The operator steers a wooden-panel sled past a cutter by two upright handles. Design the knob that forms the top of each.

Below it is a spacer, 15.9 mm across, standing on a fence. A 1/4-20 bolt comes up through the spacer and projects 7.1 mm above its top face, which is your datum. Turning the knob pulls the bolt tight and locks the handle in its slot; slackening it lets the handle slide.

The palm rests on top and the fingers close round the side. A hand may push sideways with 400 N at the knob's widest part. Chips and resin will get on it. The bolt's end must not reach the palm. Order quantity is 2,000 a year.

A palm wants a full, round shape: 48 mm across and 38.1 mm high, with a 12 mm rim radius blending into shallow domes above and below.

It is pressed in phenolic, which is stiff and wipes clean, round a blind brass insert 25.4 mm long. The 12.7 mm of material above the insert keeps the bolt from the palm.

A solid ball would cure slowly, so a ring-shaped hollow opens from below, 30 mm across, and ends 28 mm above the datum. It leaves about 9 mm at the rim and a central neck, 16 mm across, that stands on the spacer. With 400 N at the widest circle, 22.6 mm up, the neck carries 9.0 N·m. Even without help from the insert, that is 28 MPa.

The hollow has 1° of draft and 2.5 mm radii at its closed end. The mould parts at the widest circle.

The model, in CadQuery:

```python
"""Round knob."""

from math import asin, cos, sin
import cadquery as cq

INCH = 25.4
INSERT_D = 10.5
KNOB_INSERT_L = INCH
DRAFT = 1
KNOB_D = 48
KNOB_H = 1.5 * INCH
KNOB_HEAD_H, KNOB_RIM_R, KNOB_NECK_D = 31, 12, 16
KNOB_CORE_D, KNOB_CORE_H, KNOB_CORE_R = 30, 28, 2.5

across, up = KNOB_D / 2 - KNOB_RIM_R, KNOB_HEAD_H / 2 - KNOB_RIM_R
crown_r = KNOB_RIM_R + (across**2 + up**2) / (2 * up)
turn = asin(across / (crown_r - KNOB_RIM_R))

# The head is symmetric about its mid-height
middle = KNOB_H - KNOB_HEAD_H / 2
half_x, half_z = crown_r * sin(turn / 2), KNOB_HEAD_H / 2 - crown_r * (1 - cos(turn / 2))
end_x, end_z = crown_r * sin(turn), KNOB_HEAD_H / 2 - crown_r * (1 - cos(turn))

head = (
    cq.Workplane("XZ")
    .moveTo(0, KNOB_H)
    .threePointArc((half_x, middle + half_z), (end_x, middle + end_z))
    .threePointArc((KNOB_D / 2, middle), (end_x, middle - end_z))
    .threePointArc((half_x, middle - half_z), (0, KNOB_H - KNOB_HEAD_H))
    .close()
    .revolve(360, (0, 0, 0), (0, 1, 0))
)
core = cq.Workplane("XY").circle(KNOB_CORE_D / 2).extrude(KNOB_CORE_H, taper=DRAFT)
neck = cq.Workplane("XY").circle(KNOB_NECK_D / 2).extrude(KNOB_CORE_H, taper=-DRAFT)
insert = cq.Workplane("XY").circle(INSERT_D / 2).extrude(KNOB_INSERT_L)

result = (
    head.cut(core)
    .union(neck)
    .edges(cq.selectors.BoxSelector((-1, -1, KNOB_CORE_H - 0.1), (1, 1, KNOB_CORE_H + 0.1)))
    .fillet(KNOB_CORE_R)
    .cut(insert)
)
```
